- Holds the lower front corner of a steel side panel on a driverless truck. One stands on each side, so 600 a year.
- It stands on a flat 8 mm steel sill; the sill's top is the datum.
- The panel is 2 mm thick and vertical. Its inner face lies against the tab.
- One M6 x 10 button-head screw comes through the panel, 63 mm above the sill, and has to bite here. With the truck's front cover on, nobody can reach a nut behind it.
- Someone may kick the panel: allow 300 N at the screw, square to the panel.
- Dry indoor use; the panel comes off for service.

With no access behind, the thread has to be in the tab itself. The screw has 8 mm left after the panel, so a 6 mm plate gives full thread through its thickness and lets the tip show.

A kick bends the tab about its foot: 300 N × 63 mm = 18.9 N m. A section of 30 x 6 mm has a modulus of 180 mm³, so the stress is 105 MPa. Mild steel S235 carries that, and a dearer grade would gain nothing.

The tab is a flat laser-cut strip, welded to the sill along its straight 30 mm foot. A folded foot would need a bend and screws for no benefit. It ends 12 mm above the screw, with 8 mm corner radii. The single hole is drilled and tapped in a jig, which keeps its height above the foot.

The model, in FreeCAD:

```python
"""Panel tab. The origin is the screw hole's centre, on the face that the panel lies against; y points up, and the sill's top is at y = -63."""

import FreeCAD as App
import Part
from FreeCAD import Vector

PANEL_SCREWS = [(-75, 339), (-244, 213)]
TAB_W, TAB_T = 30, 6
RIM_Z = 110
RIM_H = 40
SILL_TOP = RIM_Z + RIM_H

height = PANEL_SCREWS[1][1] - SILL_TOP

tab = Part.makeBox(TAB_W, height + 12, TAB_T, Vector(-TAB_W / 2, -height, -TAB_T))
top_corners = [
    e for e in tab.Edges
    if abs(e.CenterOfMass.y - 12) < 0.01 and abs(e.CenterOfMass.z + TAB_T / 2) < 0.01
]
tab = tab.makeFillet(8, top_corners)

hole = Part.makeCylinder(6 / 2, TAB_T + 2, Vector(0, 0, -TAB_T - 1))

result = tab.cut(hole)
Part.show(result)
```
